The upper end of a patient lift's telescopic arm is a steel tube, 70 × 30 mm with a 3 mm wall and 10 mm outer corner radii, sawn square. It needs an end piece that closes it and carries a steel latch sector. The sector is 20 mm thick, stands on the middle of the 70 mm width, and its foot runs across the whole 30 mm depth. With a 120 kg user on the latch, the sector pushes with up to 4.0 kN along the depth and tips with up to 80 N·m in the same direction. The 80 N·m are taken at its foot and come with the latch in the hole 38° forward, where the sector pushes with 3.2 kN along the depth and also pulls away from the tube with 2.5 kN. Cables leave the tube further down, so nothing passes through here. 100 a year, indoors, painted together with the arm.

Tube and sector are both steel and never come apart, so this is a welded plate: S355, 5 mm thick, laser-cut, with no holes.

It measures 68 × 28 mm with 9 mm corners, which is 1 mm inside the tube's outline all round. That step gives the fillet weld a ledge on the tube's end and keeps the bead from standing far out.

The sector's foot crosses both long walls, so the tipping load goes almost straight into them. At the tube's end, 5 mm below the foot, it is 80 N·m + 3.2 kN × 5 mm = 96 N·m, and 96 N·m / 27 mm = 3.6 kN on each. The front wall also takes half the pull, 1.2 kN, which makes 4.8 kN. The plate's thickness spreads it from the sector's 20 mm to about 30 mm of wall, and 4.8 kN / (30 × 3) mm² = 53 MPa, far below the 355 MPa at which S355 yields. It also gives the sector's welds a solid base where the tube itself is hollow.

CAD program (FreeCAD, mm):

```python
"""Boom cap."""

import FreeCAD as App
import Part
from FreeCAD import Vector

UPPER = (30, 70, 3, 10)
CAP_T = 5
UP = Vector(0, 0, 1)


def rounded_off(section, grow):
    x = section[0] / 2 + grow
    y = section[1] / 2 + grow
    r = section[3] + grow
    return Part.Face(Part.Wire([
        Part.makeLine(Vector(-x + r, -y, 0), Vector(x - r, -y, 0)),
        Part.makeCircle(r, Vector(x - r, -y + r, 0), UP, 270, 360),
        Part.makeLine(Vector(x, -y + r, 0), Vector(x, y - r, 0)),
        Part.makeCircle(r, Vector(x - r, y - r, 0), UP, 0, 90),
        Part.makeLine(Vector(x - r, y, 0), Vector(-x + r, y, 0)),
        Part.makeCircle(r, Vector(-x + r, y - r, 0), UP, 90, 180),
        Part.makeLine(Vector(-x, y - r, 0), Vector(-x, -y + r, 0)),
        Part.makeCircle(r, Vector(-x + r, -y + r, 0), UP, 180, 270),
    ]))


def boom_cap_flat():
    return rounded_off(UPPER, -1)


flat = boom_cap_flat()
t = CAP_T

piece = flat.extrude(UP * t)

result = piece
Part.show(result)
```
